This rail runs along one side of a carrier vehicle's frame and supports the lid that the payload stands on. Lengths are measured from the rail's middle.

- Rests on four columns, 20 x 20 mm, centred at ±120 and ±290 mm, and is welded to them.
- End members 20 mm high are welded to its inward side at ±251 mm.
- The lid lies flat on its top face out to ±260 mm. Two M6 screws from above hold the lid at ±250 mm; nothing may stand above the top face there.
- Rubber pads of 12 mm diameter stick to the top face at ±285 mm.
- Load: up to 700 N, at worst midway between two columns.
- 240 pieces a year; dry indoor use.

The longest span is 240 mm, between the two middle columns. There 700 N gives 42 N m. A 20 x 20 x 2 mm tube has a section modulus of about 725 mm³, so the stress is 58 MPa, well inside what S235 bears. The tube is as wide as the columns and as high as the end members, so their sides lie flush. Two walls of each meet the tube's 3 mm corner roundings, where the weld fills the groove; on top it is ground flush, so that the lid lies flat.

A 2 mm wall is too thin for an M6 thread. Each lid screw therefore gets a blind rivet nut with a countersunk head, in a 9 mm hole opened to 11 mm at the top, so that the lid still lies flat. The holes go through the top wall only. They are drilled after welding, in a jig, because weld shrinkage would move them.

The rail is sawn to 600 mm, which ends it flush with the outer columns.

The model, in CadQuery:

```python
"""Side rail."""

import cadquery as cq

HATCH_SCREW_Y = 250
TUBE, TUBE_WALL, TUBE_R = 20, 2, 3
END_UPRIGHT_Y = 290
SIDE_RAIL_L = 2 * END_UPRIGHT_Y + TUBE
RIVET_NUT_D = 9
RIVET_NUT_HEAD = 11


def box_tube(length):
    bore = TUBE - 2 * TUBE_WALL
    outer = cq.Workplane("XY").box(TUBE, length, TUBE).edges("|Y").fillet(TUBE_R)
    inner = cq.Workplane("XY").box(bore, length, bore).edges("|Y").fillet(TUBE_R - TUBE_WALL)
    return outer.cut(inner)


rail = (
    box_tube(SIDE_RAIL_L)
    .faces(">Z")
    .workplane(origin=(0, 0, 0))
    .pushPoints([(0, -HATCH_SCREW_Y), (0, HATCH_SCREW_Y)])
    .cskHole(RIVET_NUT_D, RIVET_NUT_HEAD, 90, depth=TUBE / 2)
)

result = rail
```
